- Carries the overhung sprocket shaft of a tracked carrier outside the hull's wall.
- Datum: the wall's outer face, z outward, in mm.
- Behind the face lie 1.5 of wall (hole 115.4) and a 12 locating plate (hole 110.4), then a reducer with a 110 recess, 5 deep. Six M10 screws on a 145 circle run through into the reducer.
- Two bearings, 45 x 85 x 19, at z -6 to 13 and 100 to 119. A bore circlip for 85 follows, then a seal 60 x 85 x 8 at z 124 to 132.
- The sprocket's hub flange turns from z 137 outward, and the tips of its six M10 screws, on a 92 circle, from z 136; other turning parts stay beyond a radius of 110.
- The belt pulls with up to 10 kN at z 155.
- Wet, muddy, and warm in use. Keep it light.
- 120 a year.

Bearing alignment matters most, so both seats share one plain bore, turned in a single pass from the outer end. A 77 mm shoulder at z -6 mm stops the inner bearing, and a groove at 119 mm takes the circlip.

The outer bearing carries 10 x 151.5 / 106 = 14.3 kN. Where the 99 mm barrel begins, at z 32 mm, this bends it with 1.1 kN m, or 25 MPa. Anodised 6061-T6 is ample, and hollow bar saves most of the boring.

The seats are 84.98 mm. Aluminium grows more than the bearing's steel, and 20 K of warming takes up that 0.02 mm.

An 18 mm spigot passes wall and plate and enters the reducer's recess by 4.5 mm, so one diameter centres both. The flange is 170 x 12 mm. The belt's moment of 1.55 kN m adds about 7 kN to the worst screw. A cone from 115 to 99 mm joins flange and barrel. The barrel ends at 133 mm, 4 mm short of the hub and 3 mm short of its screws' tips.

CAD program (CadQuery, mm):

```python
"""Bearing housing."""

import cadquery as cq

RUNNING = 0.04
SHAFT_D = 45
MAIN_BEARING = (SHAFT_D, 85, 19)  # 6209
MAIN_SEAT = MAIN_BEARING[1] - 0.02  # M7: the aluminium housing grows more than the rings
MAIN_BEARING_ZS = (-6, 100)
HOUSING_D, HOUSING_L, HOUSING_FLANGE, HOUSING_FLANGE_T, HOUSING_CIRCLE = 99, 133, 170, 12, 145
SPIGOT_D, SPIGOT_L, HOUSING_SHOULDER, HOUSING_HOLE = 110, 18, 77, 11
MAIN_GROOVE, MAIN_GROOVE_Z = (88.5, 3.15), MAIN_BEARING_ZS[1] + MAIN_BEARING[2] + 0.1  # DIN 472, 85 x 3

bore, (groove, wide) = MAIN_SEAT, MAIN_GROOVE
spigot = SPIGOT_D - RUNNING

# Half section as (diameter, z) corners, chamfers included
section = [
    (HOUSING_SHOULDER, -SPIGOT_L),
    (spigot - 2, -SPIGOT_L), (spigot, -SPIGOT_L + 1),
    (spigot, 0),
    (HOUSING_FLANGE - 1, 0), (HOUSING_FLANGE, 0.5),
    (HOUSING_FLANGE, HOUSING_FLANGE_T - 1), (HOUSING_FLANGE - 2, HOUSING_FLANGE_T),
    (HOUSING_D + 16, HOUSING_FLANGE_T),
    (HOUSING_D, HOUSING_FLANGE_T + 20),
    (HOUSING_D, HOUSING_L - 1), (HOUSING_D - 2, HOUSING_L),
    (bore + 2, HOUSING_L), (bore, HOUSING_L - 1),
    (bore, MAIN_GROOVE_Z + wide),
    (groove, MAIN_GROOVE_Z + wide),
    (groove, MAIN_GROOVE_Z),
    (bore, MAIN_GROOVE_Z),
    (bore, MAIN_BEARING_ZS[0]),
    (HOUSING_SHOULDER, MAIN_BEARING_ZS[0]),
]

housing = (
    cq.Workplane("XZ")
    .polyline([(d / 2, z) for d, z in section])
    .close()
    .revolve(360, (0, 0, 0), (0, 1, 0))
)

bolt_holes = (
    cq.Workplane("XY")
    .polarArray(HOUSING_CIRCLE / 2, 0, 360, 6)
    .circle(HOUSING_HOLE / 2)
    .extrude(HOUSING_FLANGE_T)
)

result = housing.cut(bolt_holes)
```
